A drone's rudder sits in the fin under its tail. Positions are in mm aft of the nose and above the floor.

- It fills the fin from height 43 to 160. The fin's trailing edge lies at 1,427 at height 61, 1,408 at 100 and 1,394 at 134.
- It turns 25 degrees each way on a fixed 2 mm steel wire through (1338, 156), whose lower end is raked 24 degrees aft. The fin ahead has a hollow of 6.9 radius round the wire.
- At both ends it runs against plastic shims 5 across, square to the wire.
- A level pushrod works it at height 156, 16 to port of the wire, through a fork with a 2.1 slot and a 2 mm pin. The rod is thus 24 degrees askew to the swing.
- Air load at cruise is about 2 N. The servo can give 0.9 N m. Its shaft is parallel to the wire, and its arm is 16 long too.
- Sun and rain; 150 a year.

The rudder is a hollow, tapered shell with a horn and two raked bearings. Printed in PA12 powder it is one piece, and 4 mm holes at the ends let the powder out. The wall is 1 mm.

The nose has a radius of 6.2 mm, which leaves 0.7 mm in the fin's hollow. Both ends are solid and are reamed to 2.03 mm for the wire. Their thrust faces are cut square to it, as the skew rod also pushes the rudder along the wire, and end play would turn it.

The horn is 3 mm thick, milled from below to 2.0 mm round the eye so that it runs freely in the 2.1 mm slot.

Air loads put only about 2 N on the rod. If the rudder is jammed and the servo stalls, the rod pushes with 62 N, of which 25 N bend the horn sideways and 56 N in its own plane. In a horn 2 mm thick that would together make some 65 MPa, and PA12 bears about 48: it would break and leave the aircraft without its rudder. At 3 mm the worst place is the edge of the thinned eye, 5 mm from the pin and 7.1 mm wide: 125 N mm sideways and 280 N mm in its plane make 26 + 17 = 43 MPa.

The model, in CadQuery:

```python
"""Rudder."""

import math
import cadquery as cq

HORN_T = 3  # the horn's thickness
REAMED = 0.03
HULL_WALL = 1
KEEL = [(2, 1362, 1450, 9), (33, 1337, 1440, 10), (61, 1306, 1426, 11), (100, 1243, 1407, 13), (134, 1150, 1393, 16), (152, 1075, 1396, 19), (165, 1005, 1404, 21), (177, 938, 1410, 22)]
KEEL_BLEND = 157
FORMED_EDGE = 1.6  # inside radius of the shell's trailing edges
WIRE_BEARING = 2 + REAMED
RUDDER_RAKE = 24
RUDDER_HORN = (1338, 156)
RUDDER_RUN = (43, 160)
RUDDER_R = 6.2
RUDDER_SEAT = 2
RUDDER_END = 9
SHIM = (5, 2.1, 0.6)
RUDDER_EYE = (10, 2)  # its horn is milled from below round the eye, across and to this, so that it runs in the clevis
ARM = 16
RAKE = math.radians(RUDDER_RAKE)
# across the hinge at the horn: x aft, y to the horn's far side, normal up the hinge
RUDDER_AT = cq.Plane(
    origin=(0, *RUDDER_HORN),
    xDir=(0, math.cos(RAKE), math.sin(RAKE)),
    normal=(0, -math.sin(RAKE), math.cos(RAKE)),
)


def curve(xs, ys):
    """The natural cubic spline through the points, as a function."""
    steps = [b - a for a, b in zip(xs, xs[1:])]
    rates = [(b - a) / h for a, b, h in zip(ys, ys[1:], steps)]
    gain, load = [0], [0]
    for k in range(1, len(steps)):
        pivot = 2 * (steps[k - 1] + steps[k]) - steps[k - 1] * gain[-1]
        gain.append(steps[k] / pivot)
        load.append((6 * (rates[k] - rates[k - 1]) - steps[k - 1] * load[-1]) / pivot)
    bends = [0]
    for g, f in zip(gain[::-1], load[::-1]):
        bends = [f - g * bends[0], *bends]

    def value(x):
        k = sum(a <= x for a in xs[1:-1])
        t = (x - xs[k]) / steps[k]
        return ys[k] + t * (ys[k + 1] - ys[k]) - steps[k] ** 2 * t * (1 - t) * ((2 - t) * bends[k] + (1 + t) * bends[k + 1]) / 6

    return value


def faired(rows):
    """A function that gives the row at any station."""
    stations, *columns = zip(*rows)
    curves = [curve(stations, column) for column in columns]
    return lambda s: [value(s) for value in curves]


def spaced(a, b, count, crowd=1.0):
    """Stations from a to b, closer together near a if crowd is over 1."""
    return [a + (b - a) * (k / (count - 1)) ** crowd for k in range(count)]


def foil(turn, nose, edge, thickness, edge_radius):
    """A point, along and across, of a NACA four-digit section with a rounded trailing edge; the turn starts there."""
    t = (1 + math.cos(turn)) / 2
    half = 5 * thickness * (0.2969 * math.sqrt(t) - 0.126 * t - 0.3516 * t**2 + 0.2843 * t**3 - 0.1036 * t**4)
    rounding = edge_radius * math.tanh(math.sqrt((edge - nose) / 2 / edge_radius) * math.sin(turn))
    return nose + t * (edge - nose), math.copysign(half, math.sin(turn)) + rounding * t**4


def ring(points):
    spline = cq.Edge.makeSpline(points, periodic=True, parameters=list(range(len(points) + 1)))
    return cq.Wire.assembleEdges([spline])


def turns(count=36):
    return [2 * math.pi * k / count - math.pi / 2 for k in range(count)]


def formed(surface, stations, by):
    """The solid inside a fin's surface, grown all round by 'by'; the fin may be swept far back."""
    def normal(s, t):
        return (surface(s, t + 0.01) - surface(s, t - 0.01)).cross(surface(s + 0.01, t) - surface(s - 0.01, t)).normalized()

    around, middle = [t - 0.3 * math.sin(2 * t) for t in turns(40)], stations[len(stations) // 2]
    out = math.copysign(by, normal(middle, 0).y)
    rings = [[surface(s, t) + normal(s, t) * out for t in around] for s in stations]
    for end in (0, -1):
        on = [surface(stations[end], t) for t in (0, 2, 4)]
        flat = (on[1] - on[0]).cross(on[2] - on[0]).normalized()
        rise = round(sum(normal(stations[end], t).dot(flat) for t in around) / len(around)) * out
        rings[end] = [p - flat * ((p - on[0]).dot(flat) - rise) for p in rings[end]]
    return cq.Workplane(obj=cq.Solid.makeLoft([ring(points) for points in rings]))


keel_row = faired(KEEL)


def upright_foil(turn, nose, edge, thickness, run):
    """A fin's section, 'run' into its blend with the hull."""
    more = 0.6 * (math.hypot(max(run, 0), 6) - 6)
    return foil(turn, nose, edge, thickness + 1.5 * more, FORMED_EDGE + 0.8 * more)


def keel(z, turn):
    y, x = upright_foil(turn, *keel_row(z), z - KEEL_BLEND)
    return cq.Vector(x, y, z)


def keel_body(by):
    return formed(keel, spaced(KEEL[-1][0], KEEL[0][0], 24, 1.3), by)


def hinge_y(z):
    """Where the rudder's hinge crosses the height z."""
    return RUDDER_HORN[0] + (RUDDER_HORN[1] - z) * math.tan(RAKE)


def on_hinge(z):
    """A workplane across the hinge, where the hinge crosses the height z."""
    return cq.Workplane(RUDDER_AT).workplane(offset=(z - RUDDER_HORN[1]) / math.cos(RAKE))


def horn_outline(plane, root, hole=WIRE_BEARING):
    """A horn about its hinge, pointing down; it leaves the surface 'root' from the hinge."""
    def eye(angle):
        return 2.6 * math.cos(math.radians(angle)), 2.6 * math.sin(math.radians(angle)) - ARM

    return (
        plane.moveTo(*eye(170))
        .threePointArc(eye(-90), eye(-28))
        .lineTo(9, 2 - root)
        .lineTo(9, 3 - root)
        .lineTo(-0.7, 1 - root)
        .close()
        .moveTo(0, -ARM)
        .circle(hole / 2)
    )


def flap_prism(radius, bottom, top):
    """About the hinge: a round nose, and all that lies behind it, between two heights."""
    heights = cq.Workplane("XY").box(40, 200, top - bottom, centered=(True, False, False)).translate((0, 1300, bottom))
    return (
        cq.Workplane(RUDDER_AT)
        .workplane(offset=-150)
        .moveTo(0, radius)
        .threePointArc((-radius, 0), (0, -radius))
        .lineTo(0, -20)
        .lineTo(150, -20)
        .lineTo(150, 20)
        .lineTo(0, 20)
        .close()
        .extrude(200)
        .intersect(heights)
    )


outside, inside = keel_body(HULL_WALL), keel_body(0)
shape = flap_prism(RUDDER_R, *RUDDER_RUN)
room = flap_prism(RUDDER_R - HULL_WALL, RUDDER_RUN[0] + RUDDER_END - 3, RUDDER_RUN[1] - RUDDER_END).intersect(inside)
part = outside.intersect(shape).cut(room)

# the eye stays level with the clevis
horn = horn_outline(cq.Workplane(RUDDER_AT).workplane(offset=RUDDER_EYE[1] / 2 - HORN_T), 5.2).extrude(HORN_T)
milled = cq.Workplane(RUDDER_AT).workplane(offset=-HORN_T).center(0, -ARM).circle(RUDDER_EYE[0] / 2).extrude(HORN_T - RUDDER_EYE[1] / 2)
part = part.union(horn).cut(milled)

# the rudder's two thrust faces
aft = SHIM[0] / 2 + 1
for z, way in zip(RUDDER_RUN, (-1, 1)):
    part = part.cut(on_hinge(z - way * RUDDER_SEAT).center((aft - 10) / 2, 0).rect(aft + 10, 20).extrude(way * 10))

part = part.cut(on_hinge(30).circle(WIRE_BEARING / 2).extrude((170 - 30) / math.cos(RAKE)))

# lets the powder out
for z in RUDDER_RUN:
    part = part.cut(cq.Workplane("XY", origin=(0, hinge_y(z) + 13, z - RUDDER_END - 1)).circle(2).extrude(2 * (RUDDER_END + 1)))

result = part
```
